Each robot has two pumps side by side, so we need 60,000 of these a year. One impeller lifts 7.5 m³/h of filtered pool water straight up against 6 kPa, at 3,000 rpm and with no more than 0.1 N·m. It turns anticlockwise seen from above.

The shaft stands upright. From its top end, downward negative:

- The shaft is 8 mm across, 7 mm over a flat on the top 8.5 mm, with an M4 thread in its end.
- The duct is a plain 60 mm bore from -13 to +7 mm. It may be 0.5 mm off centre.
- A fixed seal boss, 21 mm across, ends at -18.4 mm.

Fine sand passes the filter. The motor's bearings take the thrust. The impeller must come off for a seal change.

Flow sets the pitch. Between a 58 mm tip and a 22 mm hub there are 2,260 mm², so 7.5 m³/h moves at 0.92 m/s. The pitch is 35 to 38 mm along the middle of each blade, but as the blade is drawn between flat sections, it averages about 40 mm from edge to edge. At 50 turns a second that would give 2.0 m/s without slip, which leaves just over half for slip and pressure. Against 6 kPa the water takes 12.5 W of the 31 W that 0.1 N·m gives at this speed, so the pump must be at least 40% efficient. Both margins are to be tested.

The tip clears the 60 mm duct by 1 mm, which covers the 0.5 mm offset and lets sand through.

Four twisted blades are 2.2 mm thick in the middle, measured along the shaft, and thin out to 0.6 mm at their edges. Seen along the shaft they don't overlap: at the tip each covers 29 of 46 mm. So a mould with two halves and no slides can form them, in glass-filled polypropylene, which takes up hardly any water.

The hub has a D-shaped socket 8.5 mm deep, snug at its floor, so the flat carries the torque. An M4 screw through the top clamps it and lets it come off again. The hub is cored from below to keep its walls even.

The part in CadQuery (millimetres):

```python
"""Impeller. z points up the shaft, and z = 0 lies 12 mm below the shaft's top end."""

from math import pi, radians, sqrt, tan
import cadquery as cq

DRAFT = 1
FINE_DRAFT = 0.6


def lean(length, angle=FINE_DRAFT):
    return length * tan(radians(angle))


BOX_TOP = 132  # the shaft's top end stands PUMP_SHAFT above BOX_TOP
MOTOR_SHAFT = 8
MOTOR_FLAT = 7
PUMP_SHAFT = 33
SHAFT_FLAT_LENGTH = 8.5
IMPELLER_D = 58
IMPELLER_HUB = 22
IMPELLER_Z = 153
IMPELLER_HEIGHT = 15
BLADES = 4
BLADE = 2.2
BLADE_PITCH = 35
BLADE_EDGE = 0.6


def d_socket(z, length):
    """Snug at its floor on the end of a motor shaft, 8 across and 7 over its flat."""
    play = lean(length) + 0.01
    radius = MOTOR_SHAFT / 2 + play
    flat = MOTOR_FLAT - MOTOR_SHAFT / 2 + play
    half = sqrt(radius**2 - flat**2)
    return (
        cq.Workplane("XY", origin=(0, 0, z))
        .moveTo(flat, half)
        .threePointArc((-radius, 0), (flat, -half))
        .close()
        .extrude(length, taper=FINE_DRAFT)
    )


def turned(*profile):
    """A solid of revolution about z, from (radius, z) corners."""
    return cq.Workplane("XZ").polyline(profile).close().revolve(360, (0, 0), (0, 1))


def dish(outer, inner, z0, z1):
    """The cored ring between the hub's outer wall and its socket, open at z0."""
    fall = lean(abs(z1 - z0), DRAFT)
    return turned((inner, z0), (outer, z0), (outer - fall, z1), (inner + fall, z1))


BLADE_SECTIONS = [(r, chord, chord * BLADE_PITCH / (2 * pi * r)) for r, chord in ((IMPELLER_HUB / 2 - 2, 6.2), (IMPELLER_D / 2 + 1, 16))]  # radius, half chord, half rise


def lens(r, chord, rise):
    """Thick in the middle, and drawn out to fine edges."""

    def place(share, z):
        return share * chord, IMPELLER_HEIGHT / 2 - share * rise + z

    return (
        cq.Workplane("YZ", origin=(r, 0, 0))
        .moveTo(*place(-1, -BLADE_EDGE / 2))
        .threePointArc(place(0, -BLADE / 2), place(1, -BLADE_EDGE / 2))
        .lineTo(*place(1, BLADE_EDGE / 2))
        .threePointArc(place(0, BLADE / 2), place(-1, BLADE_EDGE / 2))
        .close()
        .val()
    )


def make_blade():
    """A twisted blade along +x. It lifts water when it turns anticlockwise, seen from above."""
    blade = cq.Workplane(obj=cq.Solid.makeLoft([lens(*section) for section in BLADE_SECTIONS], True))
    return blade.intersect(cq.Workplane("XY", origin=(0, 0, -1)).circle(IMPELLER_D / 2).extrude(IMPELLER_HEIGHT + 2))


def make_impeller():
    r, end = IMPELLER_HUB / 2, BOX_TOP + PUMP_SHAFT - IMPELLER_Z
    impeller = turned(
        (0, -0.5),
        (r - 0.15, -0.5),
        (r, IMPELLER_HEIGHT / 2),
        (r - 0.15, IMPELLER_HEIGHT),
        (r - 0.8, IMPELLER_HEIGHT + 0.2),
        (0, IMPELLER_HEIGHT + 0.2),
    )
    blade = make_blade()
    for k in range(BLADES):
        impeller = impeller.union(blade.rotate((0, 0, 0), (0, 0, 1), 360 * k / BLADES))
    return (
        impeller
        .cut(dish(r - 2, 6, -0.5, end))
        .cut(cq.Workplane("XY", origin=(0, 0, -0.5)).circle(13 / 2).extrude(end - SHAFT_FLAT_LENGTH + 0.5))
        .cut(d_socket(end - SHAFT_FLAT_LENGTH, SHAFT_FLAT_LENGTH))
        .cut(cq.Workplane("XY").circle(4.3 / 2).extrude(20))
    )


result = make_impeller()
```
